A toy needs a carrier for its AA cell (IEC LR6, up to 14.5 × 50.5 mm), loaded from below and lifted out by fingertip. Datum: cell axis; x aft from the minus plate's back, y up.
- Contact plates: 0.3 thick, 1.0 over pips, 12.6 wide, y -3.7 to 3.6, 2.4 tag upward; backs at x 0 and 55.1. Plus boss 1.3 from there; a reversed cell must not touch it.
- Switch leaf: 0.3 × 4.0 strip, rooted 9.9 right of the axis. Its nose and a blade use the minus plate's back, below y -1.2.
- Fuse: 6.9 disc, 3.1 thick, above the plus end. A 1 mm lead runs on the right.
- Body: grooves 1.4 high at y -3.7, inner walls 15 either side, windows 6.1 wide at x 17.1 and 39.7.
- Room: x -1.4 to 56.5; a gear turns 8.7 above the axis.

Cell spring 3.5 N; 100,000 a year.

The tray insulates and locates, so ABS will do, injection moulded and opening up and down. It is an arch of 7.4 mm inner radius and 1.2 mm wall on a flat deck 1.3 mm thick, which slides into the body's grooves. Lugs 5.9 mm wide enter the windows.

The arch is cut flat at 8.4 mm above the axis, 0.3 mm under the gear. At 57.5 mm long, the tray has 0.2 mm to spare at each end.

The contacts push up from below into slots 1.0 mm deep, where their pips wedge. Lips 1 mm thick shut them in, with a 7.2 mm gap between. The plus nub passes through the gap. A reversed cell's flat end stops on the lips, 2.0 mm from the plate's back and 0.7 mm short of the boss.

Beside the plus end, two wells reach 11.3 mm from the axis, about 4 mm of room for a fingertip on each side. The deck also carries the leaf's socket and clips for a lead, and the arch a seat for the fuse.

The part in build123d (millimetres):

```python
"""Cell tray. Lies between the shells, under the gears, and carries the contacts, the switch's leaf and the fuse

Drawn in the body's axes: the minus plate's back is at x = -8.8 and the cell's axis at y = -19.5, z = 0; z runs to the left.
"""

import math
from build123d import *

RIB = 1.2
DRAFT = 1  # degrees, on faces that show
FINE_DRAFT = 0.6  # degrees, on ribs, bores and fits
PLAY = 0.1  # a side, between mouldings
BULGE_HALF = 16.5
CATCHES = (8.3, 30.9)
CATCH_W = 6.1
CELL_Y = -19.5
BAY_R, BAY_FRONT, BAY_REAR, TRAY_WALL, TRAY_END, TRAY_CROWN = 7.4, -8.8, 46.3, 1.2, 1.2, 1  # the crown is flat under the worm wheel
DECK_Y = -23.2
DECK_T = 1.3
DECK_HALF = 14.7
WELL_X, WELL_HALF, WELL_TOP = (35.5, 43.5), 11.3, -17.5  # room for a fingertip on each side of the cell's plus end
RAIL_GRIP = 2
CROWN_Y = CELL_Y + BAY_R + TRAY_CROWN
DECK_TOP = DECK_Y + DECK_T
CONTACT_T = 0.3
CONTACT_H = (DECK_Y - CELL_Y, 3.6)
PIP_RISE = 0.7
CONTACT_TAG = (2.4, 11.5)
CONTACT_LIP, CONTACT_LIP_T = 3.6, 1  # where the contacts' lips begin
LEAD_D, LEAD_Z, LEAD_CLIPS, CLIP_H = 1, -11, (4, 24), 2.8  # 26 AWG
FUSE_D = 6.9
FUSE_T = 3.1
FUSE_H = 11.4
FUSE_PITCH = 5.1
FUSE_X, FUSE_SEAT_L = BAY_REAR + 0.8, 4  # where its legs end
LEAF_T = 0.3
LEAF_W = 4
LEAF_NOSE_W = 2.2
LEAF_END = -3
LEAF_Z = -9.9
LEAF_TOP = DECK_Y + LEAF_W
BLADE_TOP = DECK_Y + LEAF_NOSE_W + PLAY
NOTCH_Z, NOTCH_TOP = -0.8, BLADE_TOP + 2 * PLAY  # in the tray's end wall, for leaf and blade


def profile(*corners):
    """A closed outline. A corner is (x, y, radius, bow); bow bends the edge to the next corner to its left."""
    corners = [(*c, 0, 0)[:4] for c in corners]
    with BuildSketch() as sketch:
        with BuildLine():
            for a, b in zip(corners, corners[1:] + corners[:1]):
                SagittaArc(a[:2], b[:2], a[3]) if a[3] else Line(a[:2], b[:2])
        make_face()
        for x, y, radius, _ in corners:
            if radius:
                fillet(sketch.vertices().sort_by_distance((x, y, 0))[0], radius)
    return sketch.sketch


def rect(x0, x1, y0, y1, radius=0):
    return profile((x0, y0, radius), (x1, y0, radius), (x1, y1, radius), (x0, y1, radius))


ALONG_X = Plane((0, 0, 0), (0, 0, 1), (-1, 0, 0))  # sketched as (z, y), raised toward -x
ALONG_Y = Plane((0, 0, 0), (1, 0, 0), (0, 1, 0))  # sketched as (x, -z), raised toward +y


def prism(outline, start, end, taper=0, edge=0, plane=Plane.XY):
    """The outline extruded from start to end, narrowing by taper degrees; edge rounds the far rim."""
    solids = []
    for face in outline.faces():
        with BuildPart() as feature:
            extrude(face, amount=abs(end - start), dir=(0, 0, 1))
            if taper:
                draft([side for side in feature.faces() if abs(side.normal_at().Z) < 0.5], Plane.XY, taper)
            if edge:
                fillet(feature.faces().sort_by(Axis.Z)[-1].outer_wire().edges(), edge)
        solids.append(plane.offset(start) * (feature.solid() if end > start else feature.solid().mirror(Plane.XY)))
    return Part(solids)


def boss(outline, start, end, taper=0, edge=0, plane=Plane.XY):
    add(prism(outline, start, end, taper, edge, plane))


def pocket(outline, start, end, taper=0, edge=0, plane=Plane.XY):
    add(prism(outline, start, end, taper, edge, plane), mode=Mode.SUBTRACT)


def bay_section(by=0):
    """The arch over the cell, from the deck up, seen along the cell."""
    r = BAY_R + by
    return profile((-r - 0.1, DECK_Y), (-r, CELL_Y, 0, r), (r, CELL_Y), (r + 0.1, DECK_Y))


def finger_well(by=0):
    return prism(rect(WELL_X[0] - by, WELL_X[1] + by, -WELL_HALF - by, WELL_HALF + by, 1.5 + by), DECK_Y, WELL_TOP + by, DRAFT, plane=ALONG_Y)


def switch_notch():
    """Bares the back of the minus contact, and runs out to the left side for the slider's blade."""
    return prism(rect(BAY_FRONT - 3, BAY_FRONT + PLAY, -BULGE_HALF, -NOTCH_Z), DECK_Y, NOTCH_TOP, FINE_DRAFT, plane=ALONG_Y)


def leaf_socket():
    """A block on the deck, beside the bay."""
    outline = rect(BAY_FRONT - TRAY_END + PLAY, LEAF_END + RIB, BAY_R, RIB - LEAF_Z)
    return prism(outline, LEAF_TOP + RIB, DECK_TOP - 0.5, -FINE_DRAFT, plane=ALONG_Y)


def leaf_slot():
    """The leaf's root is pushed in from below: the draft wedges its pips, and its tag comes out through the roof."""
    across, end = (-LEAF_Z - LEAF_T - PIP_RISE, -LEAF_Z), LEAF_END + PLAY
    root = prism(rect(BAY_FRONT - 3, end, *across), DECK_Y, LEAF_TOP, FINE_DRAFT, plane=ALONG_Y)
    return root + prism(rect(LEAF_END - CONTACT_TAG[0] - PLAY, end, *across), LEAF_TOP - PLAY, LEAF_TOP + RIB, plane=ALONG_Y)


def fuse_seat():
    """Two cheeks and a rib on the crown, between which the fuse lies flat."""
    x, z, half = FUSE_X - FUSE_H + FUSE_D / 2, -FUSE_PITCH / 2, FUSE_D / 2 + 2 * PLAY
    across = lambda long, wide: rect(x - long / 2, x + long / 2, z - wide, z + wide)
    with BuildPart() as seat:
        boss(across(FUSE_SEAT_L, half + 1) - across(FUSE_SEAT_L, half), CROWN_Y + FUSE_T - 0.6, WELL_TOP, -FINE_DRAFT, plane=ALONG_Y)
        boss(across(RIB, half + 0.5), CROWN_Y, WELL_TOP, -FINE_DRAFT, plane=ALONG_Y)
    return seat.part


front, rear, top = BAY_FRONT - TRAY_END, BAY_REAR + TRAY_END, CROWN_Y
ease = (CONTACT_H[1] - CONTACT_H[0]) * math.tan(math.radians(FINE_DRAFT))
with BuildPart() as tray:
    boss(bay_section(TRAY_WALL), -front, -rear, plane=ALONG_X)
    add(prism(rect(front, rear, -20, 20), DECK_Y, top, FINE_DRAFT, plane=ALONG_Y), mode=Mode.INTERSECT)
    boss(rect(front, rear, -DECK_HALF, DECK_HALF, 2), DECK_Y, DECK_TOP, 0, 0.3, plane=ALONG_Y)
    lug = CATCH_W / 2 - PLAY
    for x in CATCHES:
        for way in (1, -1):
            boss(rect(x - lug, x + lug, way * (DECK_HALF - RAIL_GRIP), way * (BULGE_HALF - 0.3), 0.8), DECK_Y, DECK_TOP + 0.4, plane=ALONG_Y)
    add([finger_well(RIB), leaf_socket(), fuse_seat()])
    room = prism(bay_section(), 1 - BAY_FRONT, -1 - BAY_REAR, plane=ALONG_X)
    add(room & prism(rect(BAY_FRONT - ease, BAY_REAR + ease, -20, 20), DECK_Y, top, FINE_DRAFT, plane=ALONG_Y), mode=Mode.SUBTRACT)
    add([finger_well(), switch_notch(), leaf_slot()], mode=Mode.SUBTRACT)
    for x in LEAD_CLIPS:  # two posts, between which the motor's lead is pushed
        for z in (LEAD_Z - LEAD_D / 2 - RIB, LEAD_Z + LEAD_D / 2):
            boss(rect(x - 1, x + 1, -z - RIB, -z), DECK_TOP, DECK_TOP + CLIP_H, plane=ALONG_Y)
    # Lips that hold each contact and keep a reversed cell off the plus one, and a way out for its tag
    slot, roof = CONTACT_T + PIP_RISE, prism(bay_section(TRAY_WALL / 2), -front, -rear, plane=ALONG_X)
    for wall, way in ((BAY_FRONT, 1), (BAY_REAR, -1)):
        near, far = wall + way * slot, wall + way * (slot + CONTACT_LIP_T)
        lips = rect(near, far, -DECK_HALF, DECK_HALF) - rect(near, far, -CONTACT_LIP, CONTACT_LIP)
        add(prism(lips, CELL_Y - 0.5, top, -FINE_DRAFT, plane=ALONG_Y) & roof)
        pocket(rect(wall, near, -CONTACT_TAG[0] / 2 - 0.2, CONTACT_TAG[0] / 2 + 0.2), CELL_Y, top + 1, plane=ALONG_Y)

result = tray.part
```
